Between the shaft flange and the body of a wind turbine's hub there is a gap to bridge. The bridge carries the whole rotor, and the feather spring runs through it.

- Datum: front face of the hub's steel flange. The rear face of the body's steel plate lies 135 mm ahead, on the same axis.
- Twelve M16 screws clamp the flange on a 220 mm circle. Their heads, 24 mm across flats, sit on the datum face and are tightened with a socket from the front.
- The spring is 120 mm outside. Its seat, 130 mm across, is fitted from the front and must pass through.
- Torque: 17 kNm when the brake grips (726 Nm × 23.5).
- Bending: 17 kNm, if a gust loads one blade alone (3.3 kN, 5 m out).
- Exposed to rain.
- Yearly need: 12.

Torque and bending both suit a round tube, and the spring needs the hollow middle. I saw it from S355 tube, 170 mm outside and 140 mm inside, 135 mm long, and weld it at both ends. It is painted with the hub.

The bore lets the 130 mm spring seat pass with 5 mm all round and leaves 10 mm round the spring.

The outside is held in by the flange screws. Their heads' corners come to 96 mm from the axis, so a radius of 85 mm leaves 11 mm for the weld and the socket's wall.

The 15 mm wall between these limits is ample. Braking gives 17 × 10⁶ × 85 / (44.3 × 10⁶) = 33 MPa in shear, and the one-sided gust gives 17 × 10⁶ × 85 / (22.1 × 10⁶) = 65 MPa in bending. Both figures assume that the neck works alone.

The part in CadQuery (millimetres):

```python
"""Hub neck."""

import cadquery as cq

BLADE_Y = 1355
GEAR_Y = 868
SHAFT_FLANGE = (182, 207)
HUB_SPIGOT = 140
BARREL = (-100, 110)
HUB_NECK_D = 170
HUB_PLATE_T = 25
HUB_FLANGE_T = 20
HUB_FACE = GEAR_Y + SHAFT_FLANGE[1] - BLADE_Y
NECK_START = HUB_FACE + HUB_FLANGE_T
NECK_END = BARREL[0] - HUB_PLATE_T
bore = HUB_SPIGOT
outside = HUB_NECK_D
width = NECK_END - NECK_START

result = cq.Workplane("XY").circle(outside / 2).circle(bore / 2).extrude(width)
```
